Design the body of a planet carrier that is also the outer half of a roller clutch. Seen from the front, it must lock clockwise on a fixed 37.94 mm track and run free the other way.

Neighbours, from the common axis:
- six rollers, 7 x 10 mm, which may back off 0.6 mm;
- behind each roller, a plunger 3.8 mm thick and 5.2 mm long, with a 1.5 mm floor, and a spring 4.3 mm long when fitted, seated on that floor;
- three planet pins at radius 28.5 mm, at 90, 210 and 330°, with shanks of 6.510 to 6.516 mm, to be held tight;
- three 3 mm rivets at radius 23 mm, at 36.5, 156.5 and 276.5°;
- cover plates, 69 mm across at the front and 66 mm at the back.

The torque is 61 Nm, or 710 N a pin. Greased steel gives a friction of 0.08 at worst. There is room for 80 mm across. Yearly need: 50,000.

Friction decides the ramps. An included wedge angle of 8° has a half-angle tangent of 0.070, below 0.08, so the rollers jam. Each ramp is an arc, which nearly keeps that angle, and runs on 1.3 mm past the seated roller.

Beside each pocket a 4 mm slot takes plunger and spring. It ends 9.3 mm from the roller's centre (3.5 + 1.5 + 4.3), which leaves the plunger its 0.6 mm. Pockets and slots run straight through, so they can be broached, and their corners are rounded.

The 38 mm bore between the pockets centres the body on the track. Pins and rivets stand behind these lands. Pin holes are 6.5 mm for a light press, with a lead-in at the front.

The race is 10.4 mm thick, 0.2 mm over the rollers at each end. Its 70 mm rim leaves 3.25 mm outside the pin holes, above a 2 mm chamfer at the back. It is turned from 16MnCr5 tube, case-hardened, and ground on lands and pin holes.

CAD program (FreeCAD, mm):

```python
"""Outer race."""

import FreeCAD as App
import Part
from FreeCAD import Vector
from math import cos, radians, sin, tan

PLANETS = 3
MODULE = 1
TEETH = 36
SUN_TEETH = 21  # the motor's sun; with its ring of 93 teeth it gives 4.43 : 1
PIN_R = MODULE * (SUN_TEETH + TEETH) / 2
PIN_ANGLE = 90
BREAK = 0.3  # chamfer or radius of small edges
RACE_D, RACE_T, RIM_CHAMFER = 70, 10.4, 0.4
BACK_CHAMFER = 2  # of the race's rim, down to the back plate
RIVET_R, RIVET_ANGLE = 23, 36.5
RIVET_HOLE = 3.2
PIN_HOLE = 6.5
LAND_D = 38  # the outer race's bore
TRACK_D = LAND_D - 0.06  # runs in the lands
ROLLERS = 6
ROLLER_D = 7
WEDGE_ANGLE = 8  # the ramp is an arc, which keeps this angle wherever the roller jams
POCKET_ANGLE = RIVET_ANGLE - 58  # each pin and each rivet stands behind a land
RUN_ON, POCKET_FILLET = 1.3, 3.4  # room for a loaded roller to roll on
RELEASE = 0.6  # how far a roller can back off
SLOT_W, SLOT_FILLET = 4, 1  # for plunger and spring
SPRING_L = 4.3
PLUNGER_FLOOR = 1.5
ROLLER_Y = (TRACK_D + ROLLER_D) / 2
RAMP_X = ROLLER_Y * tan(radians(WEDGE_ANGLE))
RAMP_R = ROLLER_Y / cos(radians(WEDGE_ANGLE)) + ROLLER_D / 2  # about (RAMP_X, 0)
PLUNGER_X = ROLLER_D / 2
SLOT_END = PLUNGER_X + PLUNGER_FLOOR + SPRING_L


def upright_edges(shape):
    """The edges that run along Z."""
    return [e for e in shape.Edges if e.BoundBox.ZLength > RACE_T / 2]


def edges_at(shape, z):
    """The edges that lie at height z."""
    return [e for e in shape.Edges if all(abs(v.Z - z) < 1e-6 for v in e.Vertexes)]


def polar_points(radius, start, z=0):
    """One point per planet, evenly spaced around the axis."""
    angles = [radians(start + i * 360 / PLANETS) for i in range(PLANETS)]
    return [Vector(radius * cos(a), radius * sin(a), z) for a in angles]


def clutch_bore(bore):
    """The outer race's bore, with a ramped pocket and a spring slot for each roller."""
    width = RUN_ON + ROLLER_D + RELEASE + BREAK
    ramp = Part.makeCylinder(RAMP_R, RACE_T, Vector(RAMP_X, 0, 0))
    slot = Part.makeBox(SLOT_END, SLOT_W, RACE_T, Vector(0, ROLLER_Y - SLOT_W / 2, 0))
    slot = slot.makeFillet(SLOT_FILLET, upright_edges(slot))
    pocket = Part.makeBox(
        width, 2 * ROLLER_D, RACE_T, Vector(-ROLLER_D / 2 - RUN_ON, ROLLER_Y - ROLLER_D, 0)
    ).common(ramp)
    pocket = pocket.makeFillet(POCKET_FILLET, upright_edges(pocket)).fuse(slot)
    body = Part.makeCylinder(bore / 2, RACE_T)
    for i in range(ROLLERS):
        angle = POCKET_ANGLE + i * 360 / ROLLERS
        body = body.fuse(pocket.rotated(Vector(0, 0, 0), Vector(0, 0, 1), angle))
    return body.removeSplitter()


race = Part.makeCylinder(RACE_D / 2, RACE_T)
race = race.makeChamfer(BACK_CHAMFER, edges_at(race, 0))
race = race.makeChamfer(RIM_CHAMFER, edges_at(race, RACE_T))
race = race.cut(clutch_bore(LAND_D))

for point in polar_points(PIN_R, PIN_ANGLE):
    race = race.cut(Part.makeCylinder(PIN_HOLE / 2, RACE_T, point))
for point in polar_points(PIN_R, PIN_ANGLE, RACE_T - BREAK):
    race = race.cut(Part.makeCone(PIN_HOLE / 2, PIN_HOLE / 2 + BREAK, BREAK, point))
for point in polar_points(RIVET_R, RIVET_ANGLE):
    race = race.cut(Part.makeCylinder(RIVET_HOLE / 2, RACE_T, point))

result = race.removeSplitter()
Part.show(result)
```
